Design the plate under a patient's left shoe in a walking exoskeleton; 80 a year. It joins the sole to an ankle housing beside the foot.

Datum: the ankle's axis, at the middle of the ankle housing's width, x outward, y backward. The foot's middle line is x = -98.

- Housing, on top: four M5 screws from below at x = ±7, y = -36 and 16. Sensor leads rise at (0, 27) into a 7 mm hole.
- Shoe binding, on top: M4 screws at x = -124 and -72, y = -80, -58 and -36. Heel stop: M4 at x = -112 and -84, y = 28.
- Sole, below: M3 screws at (-98, -212), (-150, -150), (-46, -150), (-145, -58), (-136, 28), (-60, 28), (-98, 64) and (12, -10).
- Force sensors, 26 mm across, press from below at (-98, -150) and (-98, 2).

The worst load is 800 N up at the front sensor. Shoes are up to 120 mm wide. Depth is limited to 10 mm, as it raises the patient. Floors are dry.

The 800 N acts 98 mm to one side of the housing and well ahead of it, so the plate is both bent and twisted. It needs strength at little depth, which points to 7075, milled from plate.

It is 8 mm deep. The outline follows the foot, 122 mm wide at the ball and 88 mm at the heel, and spreads outward under the housing. Overall it is 296 mm long.

Twelve bays from below, 6 mm deep, leave a 2 mm skin and a closed upper face for the shoe. Between the bays run ribs, and the plate stays solid from each sensor to the housing, because the load takes that way. Bay corners have a 5 mm radius for the cutter.

The binding, heel and sole screws have threads in the plate, so no nuts lie under the foot. A 9 mm hole passes the leads. I estimate 5 mm of bending at the forefoot and less than 170 MPa, still to be tested.

CAD program (FreeCAD, mm):

```python
"""Footplate left. x and y run from the ankle's axis; z = 0 is the plate's underside, and z points up."""

import math
import FreeCAD as App
import Part
from FreeCAD import Vector

PLATE_T = 8
PLATE_SKIN = 2
FOOT_X = -98
BINDING_Y = -58
FRAME_SCREWS = [(x, y) for x in (-7, 7) for y in (-36, 16)]
WING_SCREWS, HEEL_SCREWS = [(26, y) for y in (-22, 0, 22)], [(-14, 28), (14, 28)]
SOLE_SCREWS = [(0, -212), (-52, -150), (52, -150), (-47, -58), (-38, 28), (38, 28), (0, 64), (110, -10)]  # about the foot's middle line
SENSOR_WAY = (0, 27)
CLEARANCE = {2.5: 2.9, 3: 3.4, 4: 4.5, 5: 5.5, 6: 6.6}
Z = Vector(0, 0, 1)


class About:
    """An outline runs round this centre: anticlockwise, or clockwise if r is negative."""

    def __init__(self, u, v, r):
        self.u, self.v, self.r = u, v, r


def turned(v, angle):
    return App.Rotation(Z, angle).multVec(v)


def outline(*points):
    """A face bounded by straights and arcs through corners (u, v), rounded corners (u, v, r) and About circles."""
    count = len(points)
    centres = [Vector(p.u, p.v, 0) if isinstance(p, About) else Vector(p[0], p[1], 0) for p in points]
    radii = [p.r if isinstance(p, About) else 0 for p in points]
    lines, arcs = [], {}
    for i in range(count):
        k = (i + 1) % count
        span = centres[k] - centres[i]
        way = turned(span / span.Length, -math.degrees(math.asin((radii[k] - radii[i]) / span.Length)))
        lines.append([centres[i] - Z.cross(way) * radii[i], centres[k] - Z.cross(way) * radii[k], way])
    for i in range(count):
        before, after = lines[i - 1], lines[i]
        sweep = math.degrees(math.atan2(before[2].cross(after[2]).z, before[2].dot(after[2])))
        if radii[i]:
            arcs[i] = centres[i], sweep % math.copysign(360, radii[i])
        elif len(points[i]) > 2:
            r = points[i][2]
            back = r * math.tan(math.radians(abs(sweep) / 2))
            before[1], after[0] = centres[i] - before[2] * back, centres[i] + after[2] * back
            arcs[i] = before[1] + Z.cross(before[2]) * math.copysign(r, sweep), sweep
    edges = []
    for i, (start, end, way) in enumerate(lines):
        if i in arcs:
            centre, sweep = arcs[i]
            arc_start = lines[i - 1][1]
            middle = centre + turned(arc_start - centre, sweep / 2)
            edges.append(Part.Arc(arc_start, middle, start).toShape())
        if (end - start).Length > 1e-6:
            edges.append(Part.LineSegment(start, end).toShape())
    return Part.Face(Part.Wire(edges))


def discs(d, spots):
    return [Part.makeCylinder(d / 2, PLATE_T, Vector(x, y, 0)) for x, y in spots]


def sole_outline():
    return outline(About(FOOT_X, 30, 44), (FOOT_X - 54, -50), About(FOOT_X, -150, 61), About(FOOT_X, -176, 46), About(FOOT_X, -150, 61), (-38, -98, 25), (22, -60, 10), (22, 38, 8), (-52, 40, 8))


def wing_spots():
    return [(FOOT_X + side * x, BINDING_Y + y) for side in (-1, 1) for x, y in WING_SCREWS]


def heel_spots():
    return [(FOOT_X + x, y) for x, y in HEEL_SCREWS]


def sole_spots():
    return [(FOOT_X + x, y) for x, y in SOLE_SCREWS]


TWIN_BAYS = [[(1.5, -166), (1.5, -204), (11, -218), (35, -202), (52, -176), (57, -156), (16, -156)], [(1.5, 33), (41, 33), (34, 54), (11, 70), (1.5, 57)]]
SINGLE_BAYS = [[(-15, -145), (-57.5, -145), (-54, -100), (-4, -100)], [(-31, -97), (-53.5, -97), (-51.5, -63), (-31, -63)], [(-31, -53), (-51, -53), (-41.5, 23), (-19, 23), (-19, -12), (-31, -30)],
               [(-21, -97), (-3, -97), (21, -72), (21, -58), (-21, -58)], [(-21, -55), (21, -55), (21, -15), (-11, -15), (-21, -30)], [(22, -145), (57.5, -145), (57, -114)],
               [(32, -36), (74, -28), (74, -12), (32, -12)], [(88, -28), (104, -28), (104, 8), (88, 8)]]


def make_footplate_left():
    bays = SINGLE_BAYS + [[(side * x, y) for x, y in bay] for bay in TWIN_BAYS for side in (-1, 1)]
    plate = sole_outline().extrude(Z * PLATE_T)
    plate = plate.cut([outline(*[(FOOT_X + x, y, 5) for x, y in bay]).extrude(Z * (PLATE_T - PLATE_SKIN)) for bay in bays])
    plate = plate.cut(discs(9, [SENSOR_WAY]) + discs(CLEARANCE[5], FRAME_SCREWS) + discs(4, wing_spots() + heel_spots()) + discs(3, sole_spots()))
    return plate.removeSplitter()


result = make_footplate_left()
Part.show(result)
```
